A stub axle carries the pair of end wheels round which a vehicle's rubber track turns back, and it is fixed at one end only, in a 12 mm steel slider with a 30.3 mm bore. Outward from the slider's face, the wheels' bearings (25 mm bore) take up 51.5 to 84.5 mm and 151.5 to 184.5 mm with a loose spacer between them, an M16 locknut and 4 mm washer clamp the stack, and the flat end of an M16 tensioning screw presses on the axle's side at 16 mm; nothing may reach the track's outer edge at 228 mm. The track pulls with up to 4 kN, shared by both wheels, in mud and water, and 200 are made a year.

The weakest place is the 25 mm seat where it meets its shoulder. There the wheels' pull gives 4 kN × 66.5 mm = 266 N m, or 174 MPa. S355 bar is enough, and it welds well to the slider.

The bearings fix the seat, so I add metal only inboard of it. The root is 38 mm in diameter for 28 mm, which gives the tensioning screw's end a solid place to press. It then tapers to a 32 mm neck, whose end is the shoulder for the first bearing. The loaded shoulders have 0.8 mm radii.

A 30 mm spigot, 11 mm long, centres the axle in the slider for welding. The seat is 0.02 mm under size so that wheels slide on by hand, and it stops 1 mm short of the outer bearing's face, so the nut clamps the rings and not the axle. The threaded end is 26 mm long. It is turned from bar: first spigot and root in the chuck, then seat and thread with the tailstock's support.

CAD program (build123d, mm):

```python
"""Idler axle."""

import math
from build123d import *

SHOULDER_R = 0.8
HULL_W = 720
WALL_X = HULL_W / 2
TRACK_X = 490
IDLER_BEARING = (25, 52, 15)
WEB = 3
WHEEL_X = 50
AXLE_FIT = 0.02
IDLER_HALF = WEB / 2 + IDLER_BEARING[2]
SLIDER_T = 12
IDLER_ROOT_D, IDLER_ROOT_TO, IDLER_NECK_D, IDLER_SPIGOT_D = 38, 400, 32, 30
STUD_D = 16
STUD_L = 26


def shouldered(*profile):
    """The half section of a loaded shaft, with a radius at the foot of each shoulder beyond z = 0."""
    feet = [b for a, b, c in zip(profile, profile[1:], profile[2:]) if b[1] > 0 and any(p[1] == b[1] and p[0] > b[0] for p in (a, c))]
    with BuildSketch(Plane.XZ) as section:
        Polygon(*profile, align=None)
        fillet([v for v in section.vertices() if any(math.dist((v.X, v.Y), foot) < 0.001 for foot in feet)], SHOULDER_R)
    return section.sketch


def stud_end(z):
    """An M16 stud, from a shoulder at z out to the axis; its thread runs out under the washer."""
    r = STUD_D / 2
    return [(r, z), (r, z + STUD_L - 1.5), (r - 1.5, z + STUD_L), (0, z + STUD_L)]


def idler_axle_profile():
    face = WALL_X + SLIDER_T
    spigot, root, neck, seat = IDLER_SPIGOT_D / 2, IDLER_ROOT_D / 2, IDLER_NECK_D / 2, (IDLER_BEARING[0] - AXLE_FIT) / 2
    a, b, c = IDLER_ROOT_TO - face, TRACK_X - WHEEL_X - IDLER_HALF - face, TRACK_X + WHEEL_X + IDLER_HALF - 1 - face  # the nut clamps the inner rings
    return [(0, 1 - SLIDER_T), (spigot - 1, 1 - SLIDER_T), (spigot, 2 - SLIDER_T), (spigot, 0), (root, 0), (root, a), (neck, a + 15), (neck, b), (seat, b),
            (seat, c - 1), (seat - 0.5, c), *stud_end(c)]


with BuildPart() as axle:
    revolve(shouldered(*idler_axle_profile()), Axis.Z)

result = axle.part
```
